Each joint of a finger splint, worn inside a glove, needs a hinge that also turns a rotary sensor outside the knit. Three are needed for the one glove.

Heights are from the inner face of the inmost strip:
- That strip is 1 mm thick with a 3 mm hole. The shaft is fixed in it permanently and must not slip; the sensor resists with only 2 N mm, but the wearer tugs at it. Little may stand out on the finger's side.
- A 0.25 mm plastic washer follows, then a second strip, 1 mm thick, which must turn freely on the shaft in a 4.03 mm eye and not come off.
- The knit has a 6.2 mm hole.
- The sensor's rotor rests on the shaft's end at 7.7 mm. An M3 × 8 screw through 4.6 mm of rotor clamps it there at any angle.

It touches sweat.

Hinge pin, rivet and sensor drive can be one turned part, a shoulder rivet, and sweat decides for stainless steel. Grade 304 is soft enough for its tail to be riveted.

From the finger outward, a 3 mm spigot passes through the first strip. It is knurled so that it can't slip, and its tail is set to a head 4 mm across and only 0.3 high. Then comes the journal, 4 mm across and 1.35 long. Washer and second strip take 1.25 of that, so the strip turns with 0.1 mm of end play, and the rivet's head doesn't clamp it. The tail must be spun or peened over with light blows: a straight press would squeeze the journal, which is no wider than the head, past its yield, and swell it in an eye with only 0.03 mm to spare.

A 6 mm collar keeps the second strip on, passes through the knit and ends at 7.7 mm, where the rotor sits. The clamping screw reaches 3.4 mm into it, so the M3 thread is 4.2 mm deep. Its pilot hole is 5 mm deep at full width and ends 0.35 mm short of the thinner journal. Only the drill's point runs on, 0.4 mm into the journal, and leaves 1.3 mm of steel around it.

The part in build123d (millimetres):

```python
"""Sensor shaft. A shoulder rivet, knurled into the inmost strip and turning in the second one's eye; its collar is tapped M3 for the rotor's screw. The knurl is drawn plain, and the tail as already riveted."""

from build123d import *

STRIP_T = 1
STRIP_STEP = 1.3
JOURNAL_D = 4
SPIGOT_D = 3
SPIGOT_HEAD = (4, 0.3)
END_PLAY = 0.05
SHAFT_COLLAR_D, SHAFT_THREAD_L, SHAFT_PILOT_L, TAB_STANDOFF_L = 6, 4.2, 5, 4
RIVET_TAIL = SPIGOT_HEAD[1] * (SPIGOT_HEAD[0] / SPIGOT_D) ** 2
ROTOR_Y = 2.4
LEAD_IN = 0.3
HANG = (Align.CENTER, Align.CENTER, Align.MAX)


def half_section(points):
    """The half section of a turned piece, from (radius, z) points."""
    with BuildSketch(Plane.XZ) as sketch:
        with BuildLine():
            Polyline(points, close=True)
        make_face()
    return sketch.sketch


SHAFT_L = STRIP_STEP + TAB_STANDOFF_L + ROTOR_Y


def shaft_profile(tail):
    """From the spigot's tail, which is to be riveted, over the journal to the collar."""
    spigot, journal, collar, shoulder = SPIGOT_D / 2, JOURNAL_D / 2, SHAFT_COLLAR_D / 2, STRIP_T + STRIP_STEP + END_PLAY
    return [(spigot, -tail), (spigot, STRIP_T), (journal, STRIP_T), (journal, shoulder), (collar, shoulder), (collar, SHAFT_L - LEAD_IN), (collar - LEAD_IN, SHAFT_L)]


riveted = True

head_d, head_h = SPIGOT_HEAD
tail = head_h if riveted else RIVET_TAIL
with BuildPart() as shaft:
    revolve(half_section([(0, -tail), *shaft_profile(tail), (0, SHAFT_L)]), axis=Axis.Z)
    if riveted:
        Cylinder(head_d / 2, head_h, align=HANG)
    with Locations((0, 0, SHAFT_L)):
        CounterBoreHole(1.25, 1.5, SHAFT_THREAD_L, SHAFT_PILOT_L)

result = shaft.part
```
